Four ties cross a humanoid robot's trunk, front and back at two heights. They join the left and right struts and carry what hangs on the trunk. One design should do for all four places.

Datum: the middle of the tie's centre line; x along it, y toward the trunk's mid-height.
- Struts: four M2 threads on a 16 mm circle, at 45°, round x = ±49.5, y = 0.
- Front: a battery holder is held by one M3 screw at x = 0, y = 26.
- Back: a computer bracket is held by two M3 screws at x = ±13, y = 26.
- Upper pair: the neck takes an M3 screw at (0, 0), and its cap rests on the edge at y = -10.
- Loads: 27 N along the tie, 28 N across it, and half of a 0.6 kg unit with its holder.
- Eight a year.

Every connection lies in one plane, so this is a flat plate: 4 mm 6061-T6, laser-cut, with the holes drilled in a jig for position. The beam is 122 mm long and 20 mm wide, which puts its edge under the neck's cap.

A 40 mm wide tab reaches out to y = 33 for the equipment. It has three M3 threads in a row. The battery holder uses the middle one and the computer bracket the outer two, so front and back plates are the same. The outline is symmetrical about x = 0, so a plate turned round also serves the other height. The 4 mm thickness gives those threads eight turns.

Two 24 x 10 mm slots take nearly 5 g out of each plate. The screws to the struts pass through 2.2 mm holes.

The model, in build123d:

```python
"""Cross plate."""

import math
from collections import namedtuple
from build123d import *

CLEAR = {2: 2.2, 2.5: 2.7, 3: 3.4, 4: 4.5}
Servo = namedtuple("Servo", "name wide long deep head horn proud boss pcd thread reach end_holes side_holes corners")
SMALL = Servo("Small", 28.5, 46.5, 34, 11.25, 20.5, 2, 8, 16, 2, 2, (16, 12), (24, 12), (40, 22))
LARGE = Servo("Large", 33.5, 58.5, 44, 13.75, 26, 2.6, 10, 22, 2.5, 2.5, (20, 16), (32, 16), (52, 27))
PILOT = {s: s.boss + 0.1 for s in (SMALL, LARGE)}
BEAM_THICK = 4
BEAM_HALF = 61
BEAM_WIDE = 20
BEAM_EYE_X = 49.5
BEAM_SLOT_X, BEAM_SLOT = 22.5, (24, 10)
TAB_WIDE, TAB_HIGH, TAB_SCREW, TAB_SCREW_X = 40, 33, 26, 13
Z = Vector(0, 0, 1)
BASE = (Align.CENTER, Align.CENTER, Align.MIN)


def polar(r, angle):
    return Vector(r * math.cos(math.radians(angle)), r * math.sin(math.radians(angle)))


def horn_holes(servo, count=4):
    return [tuple(polar(servo.pcd / 2, 45 + 360 / count * k))[:2] for k in range(count)]


def outline(*corners):
    """A flat shape through corners (x, y) or (x, y, radius)."""
    points, runs = [Vector(c[0], c[1]) for c in corners], []
    for k, p in enumerate(points):
        r = corners[k][2] if len(corners[k]) > 2 else 0
        u, v = (points[k - 1] - p).normalized(), (points[(k + 1) % len(points)] - p).normalized()
        half = math.acos(max(-1, min(1, u.dot(v)))) / 2
        runs.append([p + u * (r / math.tan(half)), p + (u + v).normalized() * (r / math.sin(half) - r), p + v * (r / math.tan(half))] if r else [p])
    return closed(runs)


def closed(runs):
    edges = []
    for run, following in zip(runs, runs[1:] + runs[:1]):
        if len(run) == 3:
            edges.append(Edge.make_three_point_arc(*run))
        if (run[-1] - following[0]).length > 1e-6:
            edges.append(Edge.make_line(run[-1], following[0]))
    return Face(Wire(edges))


def mirrored(corners):
    """Corners on one side of the y axis, followed by their mirror images."""
    return [*corners, *((-c[0], *c[1:]) for c in reversed(corners))]


def prism(shape, low, high, plane=Plane.XY, mode=Mode.ADD):
    """Extrudes a flat shape from low to high along the plane's normal."""
    extrude(plane.offset(low) * shape, high - low, dir=plane.z_dir, mode=mode)


def bosses(points, along, d, long, mode=Mode.ADD):
    with Locations(*(Plane(Vector(p), z_dir=along) for p in points)):
        Cylinder(d / 2, long, align=BASE, mode=mode)


def drill(points, along, d, deep):
    bosses(points, along, d, deep, Mode.SUBTRACT)


def on(points, z):
    return [(x, y, z) for x, y in points]


def plate(shape, thick, holes):
    """A flat piece about z = 0, with through holes {diameter: points}."""
    prism(shape, -thick / 2, thick / 2)
    for d, points in holes.items():
        drill(on(points, -thick / 2), Z, d, thick)


edge = BEAM_WIDE / 2
half = [(BEAM_HALF - 8, -edge, 2), (BEAM_HALF, 2 - edge, 2), (BEAM_HALF, edge - 2, 2), (BEAM_HALF - 8, edge, 2), (TAB_WIDE / 2, edge, 3), (TAB_WIDE / 2, TAB_HIGH, 5)]
with BuildPart() as cross:
    plate(outline(*mirrored(half)), BEAM_THICK, {
        PILOT[SMALL]: [(-BEAM_EYE_X, 0), (BEAM_EYE_X, 0)], CLEAR[3]: [(0, 0)],
        CLEAR[2]: [(side * BEAM_EYE_X + x, y) for side in (-1, 1) for x, y in horn_holes(SMALL)],
        3: [(x, TAB_SCREW) for x in (-TAB_SCREW_X, 0, TAB_SCREW_X)]})
    with BuildSketch(), Locations((-BEAM_SLOT_X, 0), (BEAM_SLOT_X, 0)):
        SlotOverall(*BEAM_SLOT)
    extrude(amount=BEAM_THICK, both=True, mode=Mode.SUBTRACT)

result = cross.part
```
